In an automatic screwdriver, M3 screws 6 to 16 mm long, with heads up to 5.7 mm across, are blown point first to a nose. There each must come upright on the bit's axis, to be pushed out downward. Design the nose's body; 300 are needed a year, and each sees a stream of hard screws.

Heights count from its underside. The 4 mm bit withdraws until its tip is at 22. The screws arrive through a tube of 8 mm outside and 6.2 mm bore, from behind, 30 degrees from vertical. Two jaws, 10 mm wide, hang on 3 mm pins 9.5 mm either side of the axis at height 6. Each reaches up to 20, swings inward to 5.5 from the axis, and is pushed by a 3 mm spring at height 16. A holder lies on top at 32, with two M3 screws at 10.2 either side of the axis.

The screws would soon score soft steel, but a body hard all through would be brittle at its thin walls and threads. So it is milled from 16MnCr5, the screw channel alone is case hardened, and the bit's guide is ground afterwards.

The channel is 6.2 mm. Heads pass, and the shortest screw with its head is too long to turn over. The branch meets the axis 13 mm up. The main bore stops at 20 and a 4.2 mm guide goes on to the top, so the withdrawn tip at 22 is out of the screw's way.

The tube sits 6 mm deep in an 8.1 mm socket, which leaves room for adhesive. Side slots of 10.2 mm give the jaws 0.1 mm on each side. Their inner wall, 5.5 mm from the axis, keeps 2.4 mm of steel beside the bore, and 1.4 mm behind the spring's shallow pocket. The pin holes are 2.98 mm for a press fit and run right through, so that a pin can be driven out when a jaw is worn.

The part in CadQuery (millimetres):

```python
"""Nose body. The screw is blown down the branch, comes upright in the bore and stands in the jaws; the bit's shank runs in the guide above."""

import math

import cadquery as cq

LEAD_IN = 0.3

NOSE_H = 32
NOSE_W = 27
NOSE_BORE = 6.2
NOSE_BORE_H = 20
NOSE_GUIDE = 4.2
NOSE_FRONT = 8
SPOUT_L = 15
NOSE_SCREW_X = 10.2
BRANCH = 30
BRANCH_Z = 13
BRANCH_L = 19
BRANCH_DEEP = 18.5
FEED_D = 8
FEED_SEAT = 6
GLUE_GAP = 0.1
JAW_W = 10
JAW_ROOM = 5.5
JAW_SLOT_H = 23.5
JAW_PIN = (9.5, 6)
JAW_SPRING_Z = 16
PIN_SEAT = 2.98

stock = 0

half = NOSE_W / 2
lean = math.radians(BRANCH)
mouth = cq.Plane(
    origin=(0, BRANCH_L * math.sin(lean), BRANCH_Z + BRANCH_L * math.cos(lean)),
    xDir=(1, 0, 0),
    normal=(0, math.sin(lean), math.cos(lean)),
)

body = (
    cq.Workplane("YZ")
    .polyline([(-NOSE_FRONT, 0), (NOSE_FRONT, 0), (NOSE_FRONT, BRANCH_Z), (SPOUT_L, JAW_SLOT_H), (SPOUT_L, NOSE_H), (-NOSE_FRONT, NOSE_H)])
    .close()
    .extrude(half, both=True)
    .edges(cq.selectors.NearestToPointSelector((0, NOSE_FRONT, BRANCH_Z)))
    .fillet(6)
    .cut(cq.Workplane(mouth).box(NOSE_W, 20, 10, centered=(True, True, False)))
)

# jaw slots, each with a pocket for its spring
spring = cq.Workplane("YZ", origin=(JAW_ROOM - 1, 0, JAW_SPRING_Z)).circle(3.3 / 2).extrude(1)
slots = (
    cq.Workplane("XY")
    .box(half - JAW_ROOM, JAW_W + 0.2, JAW_SLOT_H + 3, centered=(False, True, False))
    .edges("|X")
    .fillet(2.6)
    .translate((JAW_ROOM, 0, -3))
    .union(spring)
    .mirror("YZ", union=True)
)
jaw_pins = (
    cq.Workplane("XZ")
    .pushPoints([(-JAW_PIN[0], JAW_PIN[1]), JAW_PIN])
    .circle(PIN_SEAT / 2)
    .extrude(NOSE_FRONT, both=True)  # right through, so that a worn jaw's pin can be driven out
)
bore = cq.Workplane("XY").circle(NOSE_BORE / 2).extrude(NOSE_BORE_H)

result = (
    body.cut(slots)
    .cut(jaw_pins)
    .cut(bore)
    # guide with its lead-in, and the screw holes beside it
    .copyWorkplane(cq.Workplane("XY", origin=(0, 0, NOSE_H)))
    .pushPoints([(0, 0)])
    .cskHole(NOSE_GUIDE - stock, NOSE_GUIDE + 2 * LEAD_IN, 90, depth=NOSE_H)
    .pushPoints([(-NOSE_SCREW_X, 0), (NOSE_SCREW_X, 0)])
    .hole(3, NOSE_H - JAW_SLOT_H)
    # branch with the seat of the feed tube
    .copyWorkplane(cq.Workplane(mouth))
    .pushPoints([(0, 0)])
    .cboreHole(NOSE_BORE, FEED_D + GLUE_GAP, FEED_SEAT, depth=BRANCH_DEEP)
)
```
